Design the hand end of a two-piece jack handle, which the user plugs into a larger tube and presses down to pump.

- The larger tube has a 20 mm bore. This part goes 45 mm into it and must slide freely.
- A spring button, 6 mm across, sits inside this part and locks the two. Its centre is 18 mm from the plugged end, and it stands out on one side only.
- The hand presses with up to 400 N. The middle of the grip must be at least 170 mm outside the larger tube, and the hand covers 90 mm.
- Stowed length: 320 mm at most.
- The jack is sold by weight as well as by load, so keep this light.
- It is used outdoors, 100,000 a year.

The length adds up from the plugged end: 45 mm inside the larger tube, 170 mm to the middle of the grip and 45 mm for half a hand make 260 mm. I cut it at 265 mm, which stows easily.

Stock tube of 19 x 2 mm leaves 1 mm of play in the 20 mm bore. It bends most where it leaves the larger tube, 175 mm from the hand: 400 x 175 / 412 mm³ = 170 MPa. Cold-drawn C45 takes that as delivered, and a solid bar would weigh more than twice as much.

One 6.3 mm hole, 18 mm from the end and through one wall only, lets the button out with 0.3 mm of play. The tube is sawn, drilled, tumbled to take off the burrs, and painted.

CAD program (CadQuery, mm):

```python
"""Inner handle tube. The hand end is at z = 0, the plugged end at z = INNER_L."""

import cadquery as cq

INNER_TUBE = (19, 2)
INNER_L = 265
BUTTON_AT = 18
BUTTON_HOLES = (6.3, 6.5)


def ring(outside, inside, height):
    return cq.Workplane("XY").circle(outside / 2).circle(inside / 2).extrude(height)


size = INNER_TUBE
length = INNER_L
hole = BUTTON_HOLES[0]
at = INNER_L - BUTTON_AT

d, wall = size
# for the snap button, through the +Y wall only
button = cq.Workplane("XZ", origin=(0, 0, at)).circle(hole / 2).extrude(-d)

result = ring(d, d - 2 * wall, length).cut(button)
```
